Front wall of a clean loading hood, 12 a year. Datum: middle of its lower edge. The hood is 1,398 mm wide and 992 mm high.

- Hood sides: M4 nuts at x ±679, heights 40, 496 and 952.
- Two wafer cassettes pass through, each 200 mm wide between x 405 and 605 (and mirrored), standing from height 99 to 302. A hand must reach over them.
- Their doors cover x 309 to 629, heights 64 to 464. Hinge pegs and M4 screws: x ±640, heights 100, 120, 340, 360.
- Above each opening, height 441: a door sensor M12 x 1 at x ±365 and a magnetic catch M10 x 1 at ±335.
- Touch screen, 4.2 kg, centred at height 604: body 360 x 260, M4 on 380 x 280.
- Stop button, 22 mm, at x +290, height 604.

Clean-room air, wiped with alcohol.

Everything mounts on one flat face, so this is a flat sheet, cut by laser and tapped, with no folds. Stainless 304 needs no paint on the clean side and stands wiping with alcohol.

The threads set the thickness. Sensors and catches screw straight into the sheet, and 2.5 mm gives their 1 mm pitch two and a half turns and M4 three and a half.

The sheet is 1,392 x 992 mm, 3 mm short of the hood's side at each end. Each cassette opening is 290 mm wide, from x 324 to 614, and runs from height 79 to 419. That leaves 117 mm above a cassette for the hand. The door overlaps it by 15 mm at the sides and below, and by 45 mm on top, where sensor and catch sit. On its outer side a cassette has only 9 mm to spare, so it must go in straight.

The screen's opening is 362 x 262 mm, and its frame covers the cut edge.

The model, in CadQuery:

```python
"""Hood front. Its origin lies in the middle of its lower edge; y is up, and z points to the operator"""

import cadquery as cq

WIDTH = 1398
TOP_Z = 1948
MID_X = WIDTH / 2
PANEL = 2.5
HINGE_SIDE = 11
HINGE_FIXINGS = 44, 24  # each half has a peg and a screw
SENSOR_D = 12
CATCH_D = 10
HOOD_Z = 956
HOOD_H = TOP_Z - HOOD_Z
FRONT_HOLES = [(x * (MID_X - 20), z) for x in (-1, 1) for z in (40, HOOD_H / 2, HOOD_H - 40)]
CASSETTE_DOOR, CASSETTE_DOOR_ZS, CASSETTE_HINGE_X, CASSETTE_HINGE_ZS = 320, (1020, 1420), 640, (1100, 1340)
CASSETTE_SENSOR_X, CASSETTE_CATCH_X, CASSETTE_LINTEL_Z = 365, 335, 1397
SCREEN, SCREEN_Z, SCREEN_HOLES, HOOD_STOP = (400, 300), 1560, (380, 280), (290, 1560)


def window(wide, long, radius, at):
    """Cutter for rectangular openings with round corners."""
    return cq.Workplane("XY").pushPoints(at).rect(wide, long).extrude(PANEL).edges("|Z").fillet(radius)


middle, sill, lintel = CASSETTE_HINGE_X - HINGE_SIDE - CASSETTE_DOOR / 2, CASSETTE_DOOR_ZS[0] + 15, CASSETTE_LINTEL_Z - 22
cassette_windows = window(CASSETTE_DOOR - 30, lintel - sill, 10, [(x, (sill + lintel) / 2 - HOOD_Z) for x in (-middle, middle)])
screen_window = window(SCREEN[0] - 38, SCREEN[1] - 38, 3, [(0, SCREEN_Z - HOOD_Z)])

result = (
    cq.Workplane("XY")
    .box(2 * (MID_X - 3), HOOD_H, PANEL, centered=(True, False, False))
    .cut(cassette_windows)
    .cut(screen_window)
    .faces(">Z")
    .workplane(origin=(0, 0, 0))
    .pushPoints(FRONT_HOLES)
    .hole(4.5)
    .pushPoints([(side * CASSETTE_SENSOR_X, CASSETTE_LINTEL_Z - HOOD_Z) for side in (-1, 1)])
    .hole(SENSOR_D)
    .pushPoints([(side * CASSETTE_CATCH_X, CASSETTE_LINTEL_Z - HOOD_Z) for side in (-1, 1)])
    .hole(CATCH_D)
    .pushPoints([(side * CASSETTE_HINGE_X, z - drop - HOOD_Z) for side in (-1, 1) for z in CASSETTE_HINGE_ZS for drop in HINGE_FIXINGS])
    .hole(4)
    .pushPoints([(HOOD_STOP[0], HOOD_STOP[1] - HOOD_Z)])
    .hole(22.3)
    .center(0, SCREEN_Z - HOOD_Z)
    .rarray(*SCREEN_HOLES, 2, 2)
    .hole(4.5)
)
```
